An air gripper pulls tape out of a guarded knife station, and this is the finger above the tape. Measure x forward from the gripper's rear face, y sideways from its middle, z up from the tape. The jaw's top face is at z = 20 and ends at x = 103, with M3 threads at x = 90 and 99. A rubber pad, 10 x 50 x 1.5 mm, goes under the tip, centred on y = 51 and ending at x = 210. The jaw closes by 4 mm with 42 N. At the end of travel the guard begins at x = 195; its opening starts at y = 17.5 and is 15 mm high above the tape. We build 30 a year.

The guard's opening shapes this finger. With the jaw open, the pad's face must be 4 mm above the tape, which puts the finger's underside at z = 5.5. Its top is at 13, so it enters with 2 mm to spare and is 7.5 mm thick.

Seen from above, a 20 mm wide arm runs forward and then turns sideways to the tape. Only the last part, from y = 25 to 77, reaches x = 210. The rest stops at 192, short of the guard. The tip is 52 mm wide for the 50 mm pad.

At the foot of the thin part, 42 N at 92 mm gives 21 MPa. With the twist from the sideways reach, the tip gives about 0.4 mm; at 5 mm of thickness it would give over 1. I mill it from 7075, which resists dents, and hard anodise it. The foot sits on the jaw with two M3 screws in counterbores. Inner corners have 5.5 and 6.5 mm radii for the cutter.

The part in CadQuery (millimetres):

```python
"""Upper finger."""

import cadquery as cq

CLEARANCE = {3: 3.4, 4: 4.5, 5: 5.5, 6: 6.6, 8: 9}
COUNTERBORE = {3: 6.5, 4: 8, 5: 10, 6: 11, 8: 15}

TAPE_Z = 1054
GRIPPER_AT = cq.Vector(-345, -88, TAPE_Z)
JAW_STROKE = 5
JAW_FACE = 20
FINGER_TRAVEL = JAW_STROKE - 1  # the fingers meet before the jaws run out of stroke
FINGER_TIP = 210
FINGER_PAD = (10, 50, 1.5)
FINGER_FACE = FINGER_TRAVEL + FINGER_PAD[2]
FINGER_SIDE = [(85, JAW_FACE), (104, JAW_FACE), (104, FINGER_FACE), (FINGER_TIP, FINGER_FACE), (FINGER_TIP, 10), (FINGER_TIP - 3, 13), (113, 13), (113, 23), (106, 30), (85, 30)]
# corners (u, v) or (u, v, radius)
FINGER_PLAN = [(85, -10), (192, -10, 6), (192, 25, 5.5), (FINGER_TIP, 25), (FINGER_TIP, 77), (176, 77, 6), (176, 10, 6.5), (85, 10)]
FINGER_SCREWS = [(x, 0) for x in (90, 99)]
SCREW_M = 3
SCREW_GRIP = 6.5  # from the jaw face back to under the head
SCREW_SUNK = 4

finger = cq.Workplane("XY").polyline([p[:2] for p in FINGER_PLAN]).close().extrude(2 * JAW_FACE)
for u, v, radius in (p for p in FINGER_PLAN if len(p) == 3):
    finger = finger.edges(cq.selectors.NearestToPointSelector((u, v, JAW_FACE))).fillet(radius)

side = cq.Workplane("XZ").polyline(FINGER_SIDE).close().extrude(-GRIPPER_AT.y, both=True)
finger = finger.intersect(side)

# Clearance holes, with counterbores for the sunk heads
finger = (
    finger.copyWorkplane(cq.Workplane("XY", origin=(0, 0, JAW_FACE + SCREW_GRIP + SCREW_SUNK)))
    .pushPoints(FINGER_SCREWS)
    .cboreHole(CLEARANCE[SCREW_M], COUNTERBORE[SCREW_M], SCREW_SUNK)
)

result = finger
```
